- Links two AAA cells in series at one end of a battery bay. No wire connects to it.
- Datum: midway between the cells' axes, on the bay's end wall. The axes are at y ±5.8. The bay's floor is 5.3 mm from them, and its closed door 5.4 mm on the other side.
- At y −5.8 it touches a cell's plus button, 3.7 mm across. At y +5.8 it carries a soldered coil spring, 3.4 mm inside diameter.
- Each cell is pressed with 2.5 to 3.9 N.
- Floor ribs leave a 1 mm gap in front of the end wall; the bay is 22.8 mm wide.
- The floor is 1.2 mm thick, with two slots, 2.8 x 1 mm, against the end wall on the cells' axes.
- Beyond the floor, live solder pins stand 3.2 mm outside the end wall's inner face and must not be touched.
- Up to 0.2 A, in dry rooms.
- Yearly quantity: 200,000.

One strip of steel can do both contacts and the link between them. DC01, 0.4 mm thick, is stamped and then nickel-plated; at 0.2 A its resistance doesn't matter.

The plate is 21.6 x 10.3 mm, which fits the 22.8 mm bay and lies flat on the end wall. On the plus side, a pip is pressed out 1 mm, with a 3 mm flat that meets the cell's button. On the other side, a drawn collar, 3.1 mm across and 0.7 mm high, centres the spring for soldering.

Two tags go through the floor's slots and bend over the end wall. They only hold the bridge, so they have no solder holes and are just 1.6 mm long past the bend. They end 1.9 mm outside the wall's inner face, which leaves 1.3 mm to the live pins.

CAD program (build123d, mm):

```python
"""Cell bridge. Its origin is at the plate's edge, on the end wall, 5 mm from the brief's datum toward the door.
x runs toward the bay's floor, z into the bay."""

import math
from build123d import *

LOW = (Align.CENTER, Align.CENTER, Align.MIN)
BAY_FLOOR = -16.8
BAY_T = 1.2
CELL_PITCH, CELL_Z = 11.6, -22.1            # the cells' pitch, and the height of their axes on the same scale as BAY_FLOOR
STRIP_T, CONTACT_H, CONTACT_W, CONTACT_CORNER = 0.4, 10.3, 10, 0.6     # contacts
PIP_D, PIP_H, SPIGOT_D, SPIGOT_H = 3, 1, 3.1, 0.7   # the spigot centres a spring, whose end coil is soldered to the plate
TAG_W, TAG_L, TAG_R, TAG_HOLE = 2.4, 4, 0.3, 1      # TAG_L and TAG_HOLE are for tags that take a lead; this part has none
BRIDGE_TAG_L = 1.6
CONTACT_X = CONTACT_H + CELL_Z - BAY_FLOOR  # the cell's axis on a contact
TAG_ROOT = CONTACT_H + BAY_T
TAG_START = TAG_ROOT + math.pi / 2 * (TAG_R + STRIP_T / 2)     # in the flat, past the bend


def tag_length(pips, spigots):
    """The bridge takes no lead: its tags only hold it, and end short of the live solder pins."""
    return BRIDGE_TAG_L if pips and spigots else TAG_L


pips = [-CELL_PITCH / 2]
spigots = [CELL_PITCH / 2]
bent = True

rows, t, length = pips + spigots, STRIP_T, tag_length(pips, spigots)
with BuildPart() as tag:
    with BuildSketch():
        RectangleRounded(length + 1, TAG_W, CONTACT_CORNER, align=(Align.MAX, Align.CENTER))
        Rectangle(length, TAG_W, align=(Align.MAX, Align.CENTER), mode=Mode.INTERSECT)
        if length == TAG_L:
            with Locations((-TAG_HOLE, 0)):
                Circle(TAG_HOLE / 2, mode=Mode.SUBTRACT)
    extrude(amount=t)
with BuildPart() as part:
    with BuildSketch():
        RectangleRounded(CONTACT_H, CONTACT_W + max(rows) - min(rows), CONTACT_CORNER, align=(Align.MIN, Align.CENTER))
        with Locations(*((1, y) for y in rows)):
            Rectangle((TAG_ROOT if bent else TAG_START) - 1, TAG_W, align=(Align.MIN, Align.CENTER))
    extrude(amount=t)
    for y in rows:
        if bent:
            with BuildSketch(Plane((TAG_ROOT, y, t / 2), x_dir=(0, 1, 0), z_dir=(1, 0, 0))):
                Rectangle(TAG_W, t)
            revolve(axis=Axis((TAG_ROOT, y, -TAG_R), (0, 1, 0)), revolution_arc=90)
        add((Location((TAG_ROOT + TAG_R, y, -TAG_R - length), (0, 90, 0)) if bent else Pos(TAG_START + length, y)) * tag.part)
    for y in pips:
        for z, mode in ((t, Mode.ADD), (0, Mode.SUBTRACT)):
            with Locations((CONTACT_X, y, z)):
                Cone(PIP_D / 2 + PIP_H, PIP_D / 2, PIP_H, align=LOW, mode=mode)
    for y in spigots:
        with Locations((CONTACT_X, y)):
            Cylinder(SPIGOT_D / 2, t + SPIGOT_H, align=LOW)
            Cylinder((SPIGOT_D - t) / 2, t + SPIGOT_H, align=LOW, mode=Mode.SUBTRACT)

result = part.part
```
